- Core of a walking toy's axle, joining one drive gear to an axle end on each side.
- Datum: middle of the axle.
- Gear socket from −3.9 to +3.9 mm; axle-end sockets from there to ±13.2 mm.
- All three sockets: hexagon, 4.6 mm across flats, with one corner filled in by 0.5 mm so that the cranks keep their phase. Ribs inside close to 4.35 mm.
- Worst torque 79 mN m, from the gear to one end.
- Worst tooth force 6 N at the middle; the finished axle's bearings are 56.5 mm apart. At the same time a jammed leg can push one end sideways with 9.9 N, 15.7 mm outside its bearing.
- Pushed in by hand, in dry use.
- Two per toy, 400,000 a year.

Can a plastic bar carry the drive, or does this need steel? At 4.5 mm across flats the torsion is 79 N mm / 17 mm³ = 4.6 MPa. At the middle, the gear bends it with 6 N × 56.5 mm / 4 = 85 N mm and the leg with 9.9 N × 15.7 mm / 2 = 78 N mm. Together that is at most 17 MPa at a corner. ABS bears both, so the shaft is moulded and needs no sawing or plating.

The section leaves 0.1 mm of play in the sockets, and their ribs do the gripping. One corner is cut back by 0.5 mm along the full length. Gear and axle ends then fit at one angle only.

The shaft is 26 mm long, 0.2 mm short of each socket's floor, so the axle ends can close on the gear. Tapered ends help a child find the socket. In the mould a corner and the key lie in the parting, and the gate is on one end.

The model, in build123d:

```python
"""Hexagon shaft."""

import math
from build123d import *

LEAD = 0.3  # lead-in of pegs and bores
HEX, HEX_KEY = 4.5, 0.5  # across flats, and what an axle's hexagon lacks of one corner
SHAFT_END = 13


def polar(radius, angle, at=(0, 0)):
    return at[0] + radius * math.cos(math.radians(angle)), at[1] + radius * math.sin(math.radians(angle))


def outline(points, corner=0):
    with BuildSketch(mode=Mode.PRIVATE) as shape:
        Polygon(*points, align=None)
        if corner:
            fillet(shape.vertices(), corner)
    return shape.sketch


def hexagon(flats, key=0):
    """Its corner on -x is cut back by key."""
    corners = [polar(flats / math.sqrt(3), 60 * k) for k in range(6)]
    if key:
        corners[3:4] = [(corners[3][0] + key, side * key * math.sqrt(3)) for side in (1, -1)]
    return outline(corners)


def across(sketch, start, end, mode=Mode.ADD):
    """Extrudes a side view along x."""
    extrude(sketch.moved(Plane.YZ.offset(min(start, end)).location), abs(end - start), dir=(1, 0, 0), mode=mode)


def turned(profile, axis=Axis.Z, mode=Mode.ADD):
    """Revolves (along, radius) points about x, or (radius, height) points about z."""
    section = outline(profile)
    revolve((section if axis == Axis.X else section.moved(Plane.XZ.location)).faces(), axis, mode=mode)


def hexagon_bar(half, key=0):
    """A hexagon along x with lead-ins; two of its corners lie on the parting."""
    corner = HEX / math.sqrt(3)
    across(hexagon(HEX, key), -half, half)
    turned([(-half, 0), (-half, HEX / 2 - LEAD), (1.5 - half, corner + 0.5), (half - 1.5, corner + 0.5), (half, HEX / 2 - LEAD), (half, 0)], Axis.X, Mode.INTERSECT)


with BuildPart() as shaft:
    hexagon_bar(SHAFT_END, HEX_KEY)

result = shaft.part
```
